Twenty keys of a laboratory instrument, 600 sets a year, must close contacts on a flat circuit board with a felt click at 2 to 4 N. From the centre of the board's face, they pass through openings of 12.6 x 9.6 mm at x −68, 28, 48 and 68 by y ±8 and ±24, and at (−20, ±16), (−38, 0) and (−2, 0), in a front plate that lies from 8 to 11 mm above the board. Ribs under that plate end 1.6 mm above the board, at y ±32 and from x 6 to 80 on both sides, posts leave ±85 by ±35 mm free, and water and 70% ethanol can run in round the keys.

Silicone lets one compression moulding be the keys, their return springs and a cover over the contacts, and it stands water and ethanol.

- The mat is 162 x 66 x 1.6 mm, so the ribs just hold its long edges on the board.
- Each key is 12 x 9 mm, 0.3 mm clear of its opening on each side. It is 13.5 mm high and stands 2.5 mm proud, so that it is still 1.5 mm proud when pressed.
- A web 0.4 mm thick slopes at 45 degrees from mat to key. It buckles under the finger, which gives the click, and lifts the key again. The force is to be tested.
- A 5 mm pill under each key hangs 1 mm above the board and sets the travel. A carbon contact is printed on it.
- Grooves 0.5 mm deep under every column of keys let the trapped air pass to the other keys; without them it would cushion the stroke. They end at y ±24, 9 mm short of the mat's edge, and a groove of 1.5 x 0.5 mm along y 0, from x −68 to 68, joins them. Grooves that ran out through the edge would vent the air too, but their 14 open ends would let water and ethanol that run over that edge in to the contacts. The ribs hold the edge without squeezing it, so whether ethanol still creeps under it is to be tested. A stroke pushes about 140 mm³ of air into the 8400 mm³ under all twenty keys, which adds 1.7 kPa on some 140 mm², or 0.2 N.

The part in build123d (millimetres):

```python
"""Keypad."""

import math
from build123d import *

DRAFT = 1
KEYS = [(u, v) for u in (-68, 28, 48, 68) for v in (24, 8, -8, -24)] + [(-20, 16), (-38, 0), (-2, 0), (-20, -16)]
KEY, KEY_H, MAT_T, KEY_TRAVEL, KEY_WEB = (12, 9), 13.5, 1.6, 1, 2
CUT = Mode.SUBTRACT
STANDING = (Align.CENTER, Align.CENTER, Align.MIN)


def at_z(z):
    return Plane.XY.offset(z)


def pad(plane, size, depth, at=((0, 0),), r=0, taper=0, both=False, mode=Mode.ADD):
    """Sketches rectangles, with corners of radius r, and extrudes them."""
    with BuildSketch(plane) as sketch:
        with Locations(*at):
            if 2 * r == min(size):
                SlotOverall(max(size), min(size), rotation=90 * (size[1] > size[0]))
            elif r:
                RectangleRounded(*size, r)
            else:
                Rectangle(*size)
    extrude(sketch.sketch, depth, dir=plane.z_dir, taper=taper, both=both, mode=mode)


def posts(plane, points, d, depth, taper=0, mode=Mode.ADD):
    """Round bosses that stand on a plane and narrow away from it."""
    tip = d / 2 - abs(depth) * math.tan(math.radians(taper))
    with Locations(*[plane.location * Pos(*p) * Rot(180 * (depth < 0), 0, 0) for p in points]):
        if taper:
            Cone(d / 2, tip, abs(depth), align=STANDING, mode=mode)
        else:
            Cylinder(d / 2, abs(depth), align=STANDING, mode=mode)


def key_skirt(wider):
    """The foot of a key, which slopes out to the mat at 45 degrees."""
    with BuildPart() as skirt:
        for z, out in ((0, wider), (MAT_T, wider), (MAT_T + wider, 0)):
            with BuildSketch(at_z(z)):
                RectangleRounded(KEY[0] + 2 * out, KEY[1] + 2 * out, 2 + out)
        loft(ruled=True)
    return skirt.part


outside, inside = key_skirt(KEY_WEB), key_skirt(KEY_WEB - 0.55)  # the web between them is 0.4 thick, and buckles
with BuildPart() as keypad:
    pad(at_z(0), (162, 66), MAT_T, r=3)
    with Locations(*KEYS):
        add(outside)
        add(inside, mode=CUT)
    pad(at_z(MAT_T + KEY_WEB), KEY, KEY_H - MAT_T - KEY_WEB, KEYS, r=2, taper=DRAFT)
    pad(at_z(0), (1.5, 48), 0.5, sorted({(u, 0) for u, _ in KEYS}), mode=CUT)  # air grooves, which end inside the mat to keep liquids out
    pad(at_z(0), (136, 1.5), 0.5, mode=CUT)  # joins them, so that a key's air passes to the others
    posts(at_z(KEY_TRAVEL), KEYS, 5, MAT_T + KEY_WEB - KEY_TRAVEL, -DRAFT)  # contact pills

result = keypad.part
```
